A drilled air gallery in a small vacuum block comes out at the far end, and that opening has to be closed, but must open again for cleaning. The port is M5 × 0.8, threaded 5.5 mm deep, in a flat end face. Its axis is 6 mm above the top of the bar on which the block sits, so there is that much room below it.

Sealing is by a nylon gasket, 7.5 mm outside, 4.1 mm bore and 0.5 mm thick, which should not drop off when the port is opened. Service people use a spanner, at 0.6 N m. Inside the gallery the pressure is 60 kPa below ambient. The yearly need is 500.

Vacuum draws the plug inwards, so the only real load is the tightening. At 0.6 N m an M5 thread pulls about 0.6 / (0.2 × 0.005) = 600 N, which seats the gasket firmly.

The head is a hexagon of 7 mm across flats and 2.5 mm height. Its corners reach 4 mm from the axis, so it turns freely over the bar. The stud is 4 mm long and enters the port by 3.5 mm past the gasket, well short of the thread's end.

Between them lies a groove 3.9 mm across and 1.2 mm wide. It gives the thread a run-out, and the gasket, once wound over the thread, stays there. The 600 N stress this neck to about 50 MPa, which brass carries easily.

The plug is turned from C360 hexagon bar, parted off, faced on the head and nickel plated.

The part in CadQuery (millimetres):

```python
"""Plug."""

import math
import cadquery as cq

M4 = 4
M5 = 5
THREAD_CHAMFER = 0.5
RELIEF_D, RELIEF_W = {M4: 3.3, M5: 3.9}, 1.2  # their run-out groove
HEX_CHAMFER = 30  # degrees
HEX_LAND = 0.1  # the chamfer starts so far inside the flats
PORT_THREAD = 4
FITTING_AF = 7
PLUG_HEX_H = 2.5


def stud(length, d=M5):
    """A threaded end on z = 0, pointing down, with its relief and chamfer."""
    return (
        cq.Workplane("XY")
        .circle(RELIEF_D[d] / 2)
        .extrude(-RELIEF_W)
        .faces("<Z")
        .workplane()
        .circle(d / 2)
        .extrude(length - RELIEF_W)
        .faces("<Z")
        .edges()
        .chamfer(THREAD_CHAMFER)
    )


def hex_chamfer(af):
    """(radius, depth) of the cone that turns off a hexagon's corners, from the end face to just past the corners."""
    land, beyond = af / 2 - HEX_LAND, af / math.sqrt(3) + HEX_LAND
    return [(land, 0), (beyond, (beyond - land) * math.tan(math.radians(HEX_CHAMFER)))]


def hexagon(af, height):
    """A length of hexagon bar on z = 0, its corners turned off at both ends."""
    turned = (
        cq.Workplane("XZ")
        .polyline([(0, 0), *hex_chamfer(af), *[(r, height - depth) for r, depth in reversed(hex_chamfer(af))], (0, height)])
        .close()
        .revolve(360, (0, 0), (0, 1))
    )
    return cq.Workplane("XY").polygon(6, 2 * af / math.sqrt(3)).extrude(height).intersect(turned)


plug = hexagon(FITTING_AF, PLUG_HEX_H).union(stud(PORT_THREAD))

result = plug
```
